Background: a stacker's lift chains each have one fixed end on the mast. This part joins the two uprights and takes the pull of those ends. Heights are from the underside of the chain plate, widths from the mast's centreline.

Requirements:
- Uprights: flat rear faces in one plane, from 235 to 278 mm on each side.
- Chain plate: 15 mm thick and 240 mm wide at its rear edge, welded to this part's front at height 0 to 15.
- Chains pull up at 70 mm on each side, 28 mm in front of the uprights' rear plane, with 8.8 kN each at the highest oil pressure.
- An M8 U-bolt round the lift ram passes through at height 32, its legs 34 mm to each side.
- Carriage plates pass 25 mm in front of the rear plane. That gap protects fingers, so this part may not stand forward of the plane.
- 800 needed a year.

Everything must stay behind the uprights, so a straight bar across their rear faces does the job. It is 540 mm long and laps 35 mm on to each upright for the weld.

The chains bend it upward: 8.8 kN x 182 mm = 1.6 kN m. A 55 x 20 mm section, standing on edge, sees about 160 MPa. The chains also pull in front of the bar and twist it, which adds about 60 MPa of shear. Together that stays below 200 MPa in S355. A bar 10 mm thick would yield under the same bending and twist.

Flat bar comes in this section, so it is only sawn to length, and the edges of its ends are broken by 0.4 mm. Two 9 mm holes, 68 mm apart, take the U-bolt.

The model, in build123d:

```python
"""Tie bar, centred on the origin, which lies 27.5 mm above the chain plate's underside and 10 mm behind the uprights' rear plane.

x points forward and z up. TIE_Z (the underside of bar and chain plate) and UBOLT_Z are heights above the floor.
"""

from build123d import *

SIDES = (-1, 1)  # near side, far side
CLEAR = {3: 3.4, 4: 4.5, 5: 5.5, 6: 6.6, 8: 9, 10: 11, 14: 15}  # clearance holes
EDGE_BREAK = 0.4  # on cut edges that a hand meets, where the piece is too large to tumble
TIE_Z, TIE_HEIGHT, TIE_T, TIE_Y = 891, 55, 20, 270
UBOLT_Z, UBOLT_D = 923, 8
RAM_D = 60
UBOLT_Y = (RAM_D + UBOLT_D) / 2

with BuildPart() as bar:
    with BuildSketch(Plane.XZ):
        Rectangle(TIE_T, TIE_HEIGHT)
    extrude(amount=TIE_Y, both=True)
    chamfer(bar.edges().filter_by(Axis.Y, reverse=True), EDGE_BREAK)
    with BuildSketch(Plane.YZ):
        with Locations(*[(s * UBOLT_Y, UBOLT_Z - TIE_Z - TIE_HEIGHT / 2) for s in SIDES]):
            Circle(CLEAR[UBOLT_D] / 2)
    extrude(amount=TIE_T, both=True, mode=Mode.SUBTRACT)

result = bar.part
```
